We need a stand that carries the satellite receiver and its compass inside a washing drone, as far above the power leads as the shell allows. Datum: upper face of the hub's top plate, on the stand's axis. The plate is 2.5 mm thick and has two 3.4 mm holes at x = ±11 mm, for 2.9 × 9.5 mm tapping screws from below. The receiver weighs 45 g, is 48 mm across and 15 mm high, and sticks on with a foam pad 36 × 30 × 2 mm, its corners rounded to a 4 mm radius. Over the receiver the shell comes down to about 75 mm above the plate; keep at least 2 mm free. Nothing magnetic, please. The place is dry but shakes with the rotors, and landings reach 3 g. We build 300 a year.

Height comes first: 75 mm less 17 for receiver and pad leaves 58, and 55 mm keeps 3 mm free under the shell.

I print it in PA12 powder. It isn't magnetic, and 300 a year don't pay for a mould with a wide head and a wide foot.

- The post is 14 mm across with a 2.5 mm wall. At 3 g the receiver pulls with only 1.3 N, so the post is sized for handling and stiffness. The bore runs right through, so loose powder falls out.
- The head is a 46 mm disc, 2.5 mm thick, which backs the foam pad out to its corners. A cone under it stiffens its root.
- The foot is 32 mm across and 8 mm high. The screws reach 7 mm into it, in 2.3 mm pilot holes at ±11 mm. A short cone leads from foot to post.

The model, in CadQuery:

```python
"""Compass mast."""

import cadquery as cq

TAPPING_PILOT_D = 2.3
MAST_H, MAST_FOOT, MAST_D, MAST_WALL, MAST_TOP_D, MAST_SCREW_X = 55, (32, 8), 14, 2.5, 46, 11  # lifts the compass under the crown

r, (foot_d, foot_h) = MAST_D / 2, MAST_FOOT
mast = (
    cq.Workplane("XZ")
    .polyline([(r - MAST_WALL, 0), (foot_d / 2, 0), (foot_d / 2, foot_h), (r + 2, foot_h), (r, foot_h + 4), (r, MAST_H - 8), (r + 5, MAST_H - MAST_WALL),
               (MAST_TOP_D / 2, MAST_H - MAST_WALL), (MAST_TOP_D / 2, MAST_H), (r - MAST_WALL, MAST_H)])
    .close()
    .revolve(360, (0, 0, 0), (0, 1, 0))
)
screws = (
    cq.Workplane("XY")
    .pushPoints([(side * MAST_SCREW_X, 0) for side in (-1, 1)])
    .circle(TAPPING_PILOT_D / 2)
    .extrude(foot_h)
)

result = mast.cut(screws)
```
